- The scrubbing surface of a pool robot's brush; it sweeps sand and algae from tile and liner.
- It sits on a hollow core that stays in the robot. The owner must change it there by hand.
- Datum: outer face of the core's end flange, which is 2 mm thick. The core is 50 mm across at the datum and tapers to 47.0 mm at 121 mm, its end.
- Along the core runs a dovetail groove: 7.2 mm wide at 19.5 mm radius and 4.6 mm at 25.6 mm, widening by 0.55 degrees a side toward the far end, where its floor has sunk to 18.4 mm radius.
- The axis runs 46.3 mm above the pool floor, at 75 rpm. Allow 0.4 N m.
- Free radius round the axis: 60 mm.
- 40,000 a year, plus spares.

To change the mat without removing the core, it must open. A slit runs its whole length, 1.2 mm wide at the flange and 3.5 at the far end, and the two edges beside it form a dovetail that hooks into the core's groove. It is moulded in TPE in the round, so it closes on the core by itself; its bore is 0.8 mm smaller in radius and grips.

The groove also takes the drive: 0.4 N m at 25 mm radius is only 16 N.

Twenty-five blades stand at 26 equal places, and the slit takes the last. They taper from 1.6 mm at the core to 0.9 mm at the tip, so the bend spreads along them. As moulded they reach 46.9 mm radius, stretched on 47.7 mm, which makes them bend 1.4 mm on the floor. The wall between them is 3.1 mm thick. The blades' end corners are bevelled.

CAD program (CadQuery, mm):

```python
"""Brush mat. It is wrapped round its core and both edges hook in the groove, so that the owner changes it in place. It is moulded in the round, not flat"""

import math
import cadquery as cq

DRAFT = 0.7  # degrees, on the wall and its bore; the soft blades go without
BRUSH_R = 46.9  # as moulded; with mat and tyres stretched on, the soft blades' tips bend 1.4 as they pass the floor
BRUSH_L = 121
TUB_DRAFT = 0.55
MAT_STRETCH = 0.8  # on the radius, when the mat is on its core
BLADES = 26  # places round the brush; the mat's seam takes one of them
BLADE_ROOT = 1.6
BLADE_TIP = 0.9
CORE_D = 50
DOVETAIL = [(19.5, 3.6), (25.6, 2.3)]  # radius and half width, at the flange, of the core's groove for the mat's two edges
MAT_SLIT = 1.2


def slope(degrees=DRAFT):
    return math.tan(math.radians(degrees))


def oblong(x0, x1, y0, y1):
    return [(x0, y0), (x1, y0), (x1, y1), (x0, y1)]


def dovetail(more=0):
    """The groove's section, with every side moved outward."""
    (floor, wide), (mouth, narrow) = DOVETAIL
    lean = (narrow - wide) / (mouth - floor)
    side = more * math.hypot(1, lean)
    wide += side - lean * more
    narrow += side + lean * more
    return [(floor - more, -wide), (mouth + more, -narrow), (mouth + more, narrow), (floor - more, wide)]


def prism(foot, top):
    """A straight-sided loft over the length of the mat."""
    return (
        cq.Workplane("XY", origin=(0, 0, 2))
        .polyline(foot).close()
        .workplane(offset=BRUSH_L - 2)
        .polyline(top).close()
        .loft(ruled=True)
    )


def post(d, start, end, draft):
    """A round boss or hole of diameter d at start, which narrows by draft toward end."""
    high = end - start
    return cq.Workplane(obj=cq.Solid.makeCone(d / 2, d / 2 - high * slope(draft), high, cq.Vector(0, 0, start)))


def turned(profile):
    """A profile of (radius, z), revolved about z."""
    return cq.Workplane("XZ").polyline(profile).close().revolve(360, (0, 0), (0, 1))


root = CORE_D / 2 + 2.3
spread = (BRUSH_L - 2) * slope(TUB_DRAFT)

blade = (
    cq.Workplane("XY", origin=(0, 0, 2))
    .polyline([(CORE_D / 2, -BLADE_ROOT / 2), (BRUSH_R, -BLADE_TIP / 2), (BRUSH_R, BLADE_TIP / 2), (CORE_D / 2, BLADE_ROOT / 2)])
    .close()
    .extrude(BRUSH_L - 2)
    .val()
)
blades = (
    cq.Workplane("XY")
    .polarArray(0, 360 / BLADES, 360 / BLADES, BLADES - 1, fill=False)
    .eachpoint(lambda loc: blade.moved(loc))
)

groove = prism(dovetail(), dovetail(spread)).intersect(post(CORE_D + 1, 2, BRUSH_L, TUB_DRAFT))

x0, x1 = DOVETAIL[0][0] - 1, root + 1
slit = prism(
    oblong(x0, x1, -MAT_SLIT / 2, MAT_SLIT / 2),
    oblong(x0 - spread, x1 + spread, -MAT_SLIT / 2 - spread, MAT_SLIT / 2 + spread),
)

result = (
    post(2 * root, 2, BRUSH_L, DRAFT)
    .union(blades)
    .cut(turned([(BRUSH_R + 1, 1), (BRUSH_R + 1, 7), (BRUSH_R - 6, 2), (BRUSH_R - 6, 1)]))
    .cut(turned([(BRUSH_R + 1, BRUSH_L + 1), (BRUSH_R + 1, BRUSH_L - 5), (BRUSH_R - 6, BRUSH_L), (BRUSH_R - 6, BRUSH_L + 1)]))
    .cut(post(CORE_D - 2 * MAT_STRETCH, 0, BRUSH_L + 1, DRAFT))
    .union(groove)
    .cut(slit)
)
```
